- The straight middle of a robot's upper arm. It sets the distance and the parallelism of shoulder and elbow axes.
- At each end a link end with a 92.9 mm stub, 18 mm long, goes in up to a shoulder of 100 mm diameter. The two shoulders are 341 mm apart.
- A 5 mm pin, 8 mm long, clocks each stub, 9 mm from the shoulder. Both pins lie on one line along the arm.
- Bending moment: 281 N m lasting, 459 N m peak.
- Inside run three 3 mm leads. Outside, a 34 mm hose bundle is tied along the line of the pins.
- Painted; shop air with dust and spatter.
- 100 a year.

Two things matter here: true ends and stiffness. Drawn 6061-T6 tube of 100 x 4 mm gives the section, and the lathe gives the ends.

The tube is faced to 341 mm, and the link ends are bonded against those faces. Welding would be quicker, but its shrinkage would tilt the axes. Each end is bored to 93 mm for 19 mm. This trims 0.5 mm off the wall, trues the drawn bore and leaves a gap of 0.05 mm all round the stub for the epoxy.

The pin holes are drilled and reamed in a jig, so that both ends are clocked to one line. They are 0.03 mm under the pin, which is pressed in, and the bundle covers them.

The bored end is the weakest section: 459,000 / 24,700 = 19 MPa. Under 281 N m the tube bends by only 281,000 x 341 / (69,000 x 1.39 million) = 1 mrad.

CAD program (CadQuery, mm):

```python
"""Upper arm tube."""

import math
import cadquery as cq

LEAD_IN = 0.5
PRESS = 0.03
UPPER_ARM = 647
LARGE_PORT_X = 96
MEDIUM_PORT_X = 70
UPPER_TUBE = (100, 4)
SOCKET = 18
TUBE_SKIM = 0.5
LINK_PIN = (5, 8)
LOWER_FLARE = 80
UPPER_FLARE = 60
TIE_ANGLES = (45, 125)
UPPER_SPAN = UPPER_ARM - LARGE_PORT_X - MEDIUM_PORT_X


def sin(a):
    return math.sin(math.radians(a))


def cos(a):
    return math.cos(math.radians(a))


def link_socket(tube):
    return tube[0] - 2 * (tube[1] - TUBE_SKIM)


UPPER_TUBE_LENGTH = UPPER_SPAN - LOWER_FLARE - UPPER_FLARE


def link_tube_socket(tube):
    """(r, depth) of the bored end, from its mouth inward."""
    r = link_socket(tube) / 2
    return [(r + LEAD_IN, 0), (r, LEAD_IN), (r, SOCKET + 1), (r - TUBE_SKIM, SOCKET + 2)]


def tube_pins(tube, length, angle):
    """Holes for the pins that clock a link's ends; they lie under the bundle."""
    plane = cq.Plane(origin=(0, 0, 0), xDir=(-sin(angle), cos(angle), 0), normal=(cos(angle), sin(angle), 0))
    return (
        cq.Workplane(plane)
        .workplane(offset=tube[0] / 2)
        .pushPoints([(0, SOCKET / 2), (0, length - SOCKET / 2)])
        .circle((LINK_PIN[0] - PRESS) / 2)
        .extrude(-(LINK_PIN[1] + 2))
    )


tube = UPPER_TUBE
length = UPPER_TUBE_LENGTH
angle = TIE_ANGLES[0]

socket = link_tube_socket(tube)
link = (
    cq.Workplane("XZ")
    .polyline([(tube[0] / 2, length), (tube[0] / 2, 0), *socket, *[(r, length - z) for r, z in socket[::-1]]])
    .close()
    .revolve(360, (0, 0, 0), (0, 1, 0))
    .cut(tube_pins(tube, length, angle))
)

result = link
```
